The top of our toy robot's control cube needs a deck that holds ordinary toy bricks. The cube's top is 40 mm square and is the datum: z = 0, x and y from its centre.

It has four cross sockets at x, y = ±10, each 4.8 mm across with 1.8 mm arms along x and y, and 0.03 mm of play per side. They are 3.5 mm deep and closed below. The deck must go on and come off by hand, yet stay on when bricks are pulled off.

Bricks have 8 mm pitch and grip two rows of studs between walls 12.8 mm apart. They may overhang the deck, but the deck may not overhang the cube. A child presses with 60 N spread over the bricks; afterwards they weigh 100 g. Yearly need: 10,000.

Five studs at 8 mm pitch fill the 40 mm edge, so there are 25. Each is 4.88 mm across and 1.7 mm high. Two rows measure 8 + 4.88 = 12.88 mm, which a brick's 12.8 mm grips.

Below is a 4 mm plate with 1.5 mm skin and rim, moulded in ABS. The rim and four 6 mm bosses stand on the cube. Between bosses the skin spans 20 mm and sees about 5 MPa when 60 N is spread over it.

Four pegs, 3.4 mm long, leave 0.1 mm under their tips. Each is slit from corner to corner and has small ribs that press into the socket by 0.04 mm. I expect about 9 N from each, 36 N together; pulling bricks off must be tested against that.

Most studs are cored from below to keep the plastic even. The four over the pegs stay solid. Everything draws straight except the pegs' small ribs, which strip as the slit pegs spring inward, so two mould halves are enough.

The model, in CadQuery:

```python
"""Stud plate."""

from math import radians, tan
import cadquery as cq

GRID = 20  # half the cube's edge
MODULE = 2 * GRID  # edge of the cube
STEP = GRID / 2  # cross sockets lie this far from the centre lines of the cube's top
EDGE = 0.4  # radius on outer edges
WALL = 1.5
DRAFT = 0.6
CORNERS = [(x, y) for x in (-STEP, STEP) for y in (-STEP, STEP)]
CROSS_SPAN, CROSS_ARM = 4.8, 1.8
PLAY = 0.03  # on each side of a cross in its socket; the moulds hold both to 0.02, as for toy bricks
GRIP = 0.04  # how far a socket presses in each rib of a slit peg, which then holds with about 9 N
LEAD = 0.3  # lead-in of sockets and pegs
PEG_LENGTH, PEG_TIP, PEG_DRAFT, PEG_RIB = 3.4, 0.7, 1, 1.1  # a peg, its tapered tip, and the width of its ribs
CORNER_SLIT, SLIT_DRAFT = 0.9, 2.5  # slit from corner to corner, at a peg's root; it widens as fast as the ribs rise, so that they strip
STUD_PITCH, STUD_D, STUD_HEIGHT, STUDS = 8, 4.88, 1.7, 5
PLATE_HEIGHT = 4


def lean(length, angle=DRAFT):
    return length * tan(radians(angle))


def cross(more=0.0):
    """The cross section, grown all round by more."""
    return (
        cq.Sketch()
        .rect(2 * CROSS_SPAN, CROSS_ARM + 2 * more)
        .rect(CROSS_ARM + 2 * more, 2 * CROSS_SPAN)
        .clean()
        .circle(CROSS_SPAN / 2 + more, mode="i")
    )


def peg_ribs():
    """Two ribs on the arms along y, which swell toward the tip of a peg that points down from z = 0."""
    r, crest, shoulder = CROSS_SPAN / 2, CROSS_SPAN / 2 + PLAY + GRIP, PEG_TIP - PEG_LENGTH
    return (
        cq.Workplane("XZ")
        .polyline([(r - 0.6, 0), (r - 0.04, 0), (crest, shoulder + 0.25), (crest, shoulder), (r - LEAD, -PEG_LENGTH), (r - 0.6, -PEG_LENGTH)])
        .close()
        .revolve(360, (0, 0, 0), (0, 1, 0))
        .intersect(cq.Workplane().box(PEG_RIB, 2 * CROSS_SPAN, 2 * PEG_LENGTH))
    )


def plain_peg():
    """A drafted cross with a tapered tip, from z = 0 down."""
    return (
        cq.Workplane()
        .placeSketch(
            cross(),
            cross(-lean(PEG_LENGTH - PEG_TIP, PEG_DRAFT)).moved(cq.Location((0, 0, PEG_TIP - PEG_LENGTH))),
            cross(-LEAD / 1.5).moved(cq.Location((0, 0, -PEG_LENGTH))),
        )
        .loft(ruled=True)
    )


def peg():
    """A slit from corner to corner makes two springs of the cross, with two ribs each."""
    root = CORNER_SLIT / 2
    tip = root + lean(PEG_LENGTH, SLIT_DRAFT)
    slit = (
        cq.Workplane("XZ")
        .polyline([(-root, 0), (root, 0), (tip, -PEG_LENGTH), (-tip, -PEG_LENGTH)])
        .close()
        .extrude(CROSS_SPAN, both=True)
        .rotate((0, 0, 0), (0, 0, 1), -45)
    )
    ribs = peg_ribs()
    return plain_peg().union(ribs).union(ribs.rotate((0, 0, 0), (0, 0, 1), 90)).cut(slit)


ceiling = PLATE_HEIGHT - WALL
plate = (
    cq.Workplane()
    .placeSketch(cq.Sketch().rect(MODULE, MODULE).vertices().fillet(EDGE))
    .extrude(PLATE_HEIGHT, taper=DRAFT)
    .faces(">Z")
    .edges()
    .fillet(0.25)
)
studs = (
    cq.Workplane(origin=(0, 0, PLATE_HEIGHT))
    .rarray(STUD_PITCH, STUD_PITCH, STUDS, STUDS)
    .circle(STUD_D / 2)
    .extrude(STUD_HEIGHT)
    .faces(">Z")
    .edges()
    .fillet(0.2)
)
pocket = cq.Workplane().rect(MODULE - 2 * WALL, MODULE - 2 * WALL).extrude(ceiling, taper=DRAFT)

# Studs are cored from below, except over the pegs
rows = [STUD_PITCH * (i - (STUDS - 1) // 2) for i in range(STUDS)]
cores = (
    cq.Workplane(origin=(0, 0, ceiling))
    .pushPoints([(x, y) for x in rows for y in rows if not abs(x) == abs(y) == STUD_PITCH])
    .circle(1.2)
    .extrude(STUD_HEIGHT)
)

result = plate.union(studs).cut(pocket).cut(cores)
post = cq.Workplane(obj=cq.Solid.makeCone(3, 3.1, ceiling)).union(peg())
for x, y in CORNERS:
    result = result.union(post.translate((x, y, 0)))
```
